The left half of a serving robot's head: a smooth white helmet that turns 45° each way and is wiped daily.

Datum: the middle plane; x rearward, z from the counter.

- The inner frame's face is 50 mm left of the middle, with M3 threads at (x, z) = (−33, 636), (−27, 577) and (36, 659).
- A visor in its own frame fills the face. It is bent to R81 about a vertical axis at x = −9.5, about 70 mm high round z = 596, and runs 89 mm along the curve to each side.
- The neck, 26 mm across, passes through (20, 505) and leans 12° forward.
- The chest's collar, which doesn't turn, stands about 80 mm to each side of the middle and rises to about z = 536.
- The right half joins at the middle plane.
- It must come off without removing the visor.
- No load beyond handling. Thirty a year.

With 30 a year and a surface that curves everywhere, I sinter the shell upright in PA12 and paint it. The wall is 2.5 mm. The half is 79 mm wide, 167 mm high and about 196 mm deep, so it clears the frame inside. An ear-shaped hollow with a rounded edge marks its side.

Splitting the head down the middle lets this half leave to its side, but not in a straight line. It goes 3.2 mm out of the seam's lap, then slantwise round the visor, 6 mm forward while 7.3 mm further out, and another 32 mm out and 2 mm forward. From there, 42.5 mm out, it also rises, by 40 mm over the next 100 mm, as its underside at z = 522 starts 14 mm below the collar's top. The visor stays on the frame, as the shell only surrounds it with a 0.7 mm gap. A 30 mm hole leaves 2 mm round the neck.

Three bosses carry the screws in 7 mm pockets. The hole at (−33, 636) is close and locates the shell. The others are slots of 0.6 mm each way: a 0.3% sintering error over 73 mm is 0.22 mm.

At the seam the shell stops 0.1 mm short, to leave room for paint. Its inner half is cut back about 3 mm deep, leaving a 1.25 mm lip that covers the right half's tongue.

The part in CadQuery (millimetres):

```python
"""Head shell left."""

import math
import cadquery as cq


def polar(radius, angle, about=(0, 0)):
    return (about[0] + radius * math.cos(math.radians(angle)), about[1] + radius * math.sin(math.radians(angle)))


NECK_TILT = 12
NECK = cq.Location((20, 0, 505), (0, 1, 0), -NECK_TILT)
WALL = 2.5
SEAM = 0.1  # each half shell stops this short of the middle, for its paint
SHELL_PLAY = 0.7  # between the painted shell and the visor that it closes round
HEAD_ROWS = [
    (522, -34, -26, -30, 4, 2, 2),
    (525, -54, 2, -28, 26, 2, 2),
    (536, -72, 34, -22, 49, 2, 2),
    (552, -86, 72, -15, 66, 2, 2.1),
    (570, -90, 87, -11, 76, 2, 2.2),
    (598, -92, 101, -11, 79, 2, 2.3),
    (626, -90, 106, -10, 78, 2, 2.3),
    (651, -73, 95, 0, 70, 2, 2.2),
    (671, -50, 73, 6, 54, 2, 2.1),
    (685, -20, 42, 9, 29, 2, 2),
    (689, 5, 15, 10, 4, 2, 2),
]
HEAD_SCREWS = {(-33, 636): 20, (-27, 577): 25, (36, 659): 8}
VISOR_AT = (-9.5, 0, 596)
VISOR_R = 81
VISOR_HALF = [(0, 29), (25, 32), (52, 35), (74, 29), (87, 13), (89, -4), (80, -22), (58, -33), (28, -35), (0, -34)]  # along its outer face
EAR = [(42, 616, 30), (16, 535, 20), (78, 535, 20)]
EAR_FLOOR, EAR_ROUND = cq.Plane(origin=(15, 72, 600), xDir=(1, -0.32, 0), normal=(0.32, 1, -0.12)), 10
EAR_BLEND = 3
POCKET_D, POCKET_ROUND, BOSS_D = 7, 2, 13
CLOSE, SHELL_GIVE = 3.2, 0.6
SHELL_GRIP = 3.2  # how far a shell's screw reaches into the frame
HEAD_FACE = 50
LAP = 3
HEAD_LAPS = [((31, 534), (-89, 632)), ((-89, 557), (-2, 524))]  # ends of each lap going anticlockwise
NECK_COVER_D = 26


def around(circles):
    """The outline that runs anticlockwise round circles (x, z, r) and along their tangents."""
    spans = []
    for (xa, ya, ra), (xb, yb, rb) in zip(circles, circles[1:] + circles[:1]):
        side = math.degrees(math.atan2(yb - ya, xb - xa) - math.acos((ra - rb) / math.hypot(xb - xa, yb - ya)))
        spans.append((polar(ra, side, (xa, ya)), polar(rb, side, (xb, yb))))
    outline = cq.Workplane("XZ").moveTo(*spans[0][0])
    for (_, end), (onward, _) in zip(spans, spans[1:] + spans[:1]):
        outline = outline.lineTo(*end).tangentArcPoint(onward, relative=False)
    return outline.close()


def running(lengths):
    """The distance run at the start and after each length."""
    run = [0]
    for length in lengths:
        run.append(run[-1] + length)
    return run


def even(rows, count):
    """Rows at even steps on smooth curves through the given ones."""
    run = running(math.hypot(b[0] - a[0], max(abs(b[k] - a[k]) for k in (1, 2, 4))) for a, b in zip(rows, rows[1:]))
    curves = [cq.Edge.makeSpline([cq.Vector(s, v) for s, v in zip(run, column)], parameters=run) for column in zip(*rows)]
    return [[curve.positionAt(run[-1] * k / (count - 1), mode="parameter").y for curve in curves] for k in range(count)]


def section(z, x0, x1, crown, half, n0, n1, steps=8):
    """Points of half a section across Z: from edge x0 over the crown to edge x1."""
    quarters = []
    for edge, n in ((x0, n0), (x1, n1)):
        rays = [polar(1, k / 2) for k in range(181)]
        fine = [cq.Vector((edge - crown) * c, half * s, 0) * (1 / (c**n + s**n) ** (1 / n)) for c, s in rays]
        run = running((b - a).Length for a, b in zip(fine, fine[1:]))
        stops = [run[-1] * k / steps for k in range(steps + 1)]
        spots = [(min(sum(r <= s for r in run), 180) - 1, s) for s in stops]
        quarters.append([cq.Vector(crown, 0, z) + fine[i] + (fine[i + 1] - fine[i]) * ((s - run[i]) / (run[i + 1] - run[i])) for i, s in spots])
    return quarters[0] + quarters[1][-2::-1]


def body(rows, wall=0, count=30):
    """The +Y half of a smooth body and a little more, lofted through the rows; with a wall, the room inside it."""
    grid, rims = [section(*row) for row in even(rows, count)], []
    for i, row in enumerate(grid):
        before, after, points = grid[max(i - 1, 0)], grid[min(i + 1, count - 1)], []
        for j, point in enumerate(row):
            across = row[j + 1] - row[j - 1] if 0 < j < len(row) - 1 else cq.Vector(0, -1 if j else 1, 0)
            points.append(point - (after[j] - before[j]).cross(across).normalized() * wall)
        if i in (0, count - 1):  # the narrow ends are closed by the wall
            points = [cq.Vector(p.x, p.y, row[0].z + (-wall if i else wall)) for p in points]
        beyond = [cq.Vector(p.x, -p.y, p.z) for p in points]
        points = beyond[3:0:-1] + points + beyond[-2:-5:-1]
        arch, keel = cq.Edge.makeSpline(points, parameters=list(range(len(points)))), beyond[len(row) // 2]
        rims.append(cq.Wire.assembleEdges([arch, cq.Edge.makeLine(points[-1], keel), cq.Edge.makeLine(keel, points[0])]))
    return cq.Workplane(obj=cq.Solid.makeLoft(rims))


def pockets(shell, screws):
    """A hole or slot, and a pocket with a rounded mouth, for each screw."""
    datum, *others = screws
    floors = {spot: HEAD_FACE + length - SHELL_GRIP for spot, length in screws.items()}
    for (x, z), floor in floors.items():
        shell = shell.cut(cq.Workplane("XZ", origin=(x, floor, z)).circle(POCKET_D / 2).extrude(floor - 130))
    shell = shell.cut(cq.Workplane("XZ", origin=(datum[0], HEAD_FACE, datum[1])).circle(CLOSE / 2).extrude(-130))
    for x, z in others:
        angle = math.degrees(math.atan2(z - datum[1], x - datum[0]))
        shell = shell.cut(cq.Workplane("XZ", origin=(x, HEAD_FACE, z)).slot2D(2 * SHELL_GIVE + CLOSE, CLOSE, angle).extrude(-130))
    for (x, z), floor in floors.items():
        mouth = cq.selectors.BoxSelector((x - 5, floor + 0.1, z - 5), (x + 5, 130, z + 5), boundingbox=True)
        shell = shell.edges(mouth).fillet(POCKET_ROUND)
    return shell


def seam_rims(half):
    """Points a millimetre apart, anticlockwise round each face that a half turns to its mate."""
    rims = []
    for face in half.faces("<Y").vals():
        outline = face.outerWire()
        steps = round(outline.Length())
        rim = [cq.Vector(p.x, p.z) for p in outline.positions([k / steps for k in range(steps)])]
        rims.append(rim if sum(a.cross(b).z for a, b in zip(rim, rim[1:] + rim[:1])) > 0 else rim[::-1])
    return rims


def seam_edge(half, *ends):
    """Each point of the skin's edge from one end to the other, with the way inward."""
    ends = [cq.Vector(*end) for end in ends]
    rim = min(seam_rims(half), key=lambda points: min((p - ends[0]).Length for p in points))
    first, final = (min(range(len(rim)), key=lambda k: (rim[k] - end).Length) for end in ends)
    steps = range(first - len(rim), first + (final - first) % len(rim) + 1 - len(rim))
    return [(rim[k], cq.Vector(0, 0, 1).cross(rim[k + 1] - rim[(k - 1) % len(rim)]).normalized()) for k in steps]


def seam_strip(edge, depths):
    """A strip along the seam, between two depths under the skin."""
    near, far = ([(place + inward * depth).toTuple()[:2] for place, inward in edge[:-2:4] + edge[-1:]] for depth in depths)
    return cq.Workplane("XZ").spline(near).lineTo(*far[-1]).spline(far[-2::-1], includeCurrent=True).close()


def rebated(half):
    shell = half
    for ends in HEAD_LAPS:
        shell = shell.cut(seam_strip(seam_edge(half, *ends), (WALL / 2, 2 * WALL)).extrude(-(LAP + 2 * SEAM)))
    return shell


def visor_outline(grow=0):
    """Points round the visor, laid flat."""
    points = VISOR_HALF + [(-u, v) for u, v in VISOR_HALF[-2:0:-1]]
    rim = cq.Edge.makeSpline([cq.Vector(*p) for p in points], periodic=True)
    spots = [(rim.positionAt(k / 60), rim.tangentAt(k / 60).cross(cq.Vector(0, 0, 1))) for k in range(60)]
    return [point + out * math.copysign(1, out.dot(point)) * grow for point, out in spots]


def visor_fan(grow=0):
    """All that lies behind and before the visor's outline, seen from the axis that it is bent round."""
    rims = [[cq.Vector(*VISOR_AT) + cq.Vector(-far, far * math.tan(p.x / VISOR_R), p.y) for p in visor_outline(grow)] for far in (20, 100)]
    wires = [cq.Wire.assembleEdges([cq.Edge.makeSpline(rim, periodic=True, parameters=list(range(61)))]) for rim in rims]
    return cq.Workplane(obj=cq.Solid.makeLoft(wires, True))


def ear(grow):
    hollow = around([(x, z, r + grow) for x, z, r in EAR]).extrude(-100)
    outside = cq.Workplane(EAR_FLOOR).workplane(offset=-grow).rect(400, 400).extrude(200)
    return hollow.intersect(outside).faces("<Y").edges().fillet(EAR_ROUND + grow)


def head_half():
    bosses = cq.Workplane("XZ", origin=(0, HEAD_FACE, 0)).pushPoints(list(HEAD_SCREWS)).circle(BOSS_D / 2).extrude(HEAD_FACE - 130)
    room = body(HEAD_ROWS, WALL).cut(ear(WALL)).cut(bosses)
    shell = body(HEAD_ROWS).cut(room)

    middle = cq.Face.makePlane().moved(cq.Location(cq.Plane.named("ZX", (0, SEAM, 0))))
    shell = cq.Workplane(obj=shell.val().split(middle)).solids(">Y").clean()

    shell = shell.cut(ear(0))
    skin = max(shell.faces().vals(), key=lambda f: f.Area())
    shell = shell.newObject(skin.innerWires()[0].Edges()).fillet(EAR_BLEND)

    shell = shell.cut(visor_fan(SHELL_PLAY))
    shell = shell.cut(cq.Workplane(cq.Plane(NECK)).circle((NECK_COVER_D + 4) / 2).extrude(60))
    return pockets(shell, HEAD_SCREWS)


result = rebated(head_half()).mirror("XZ")
```
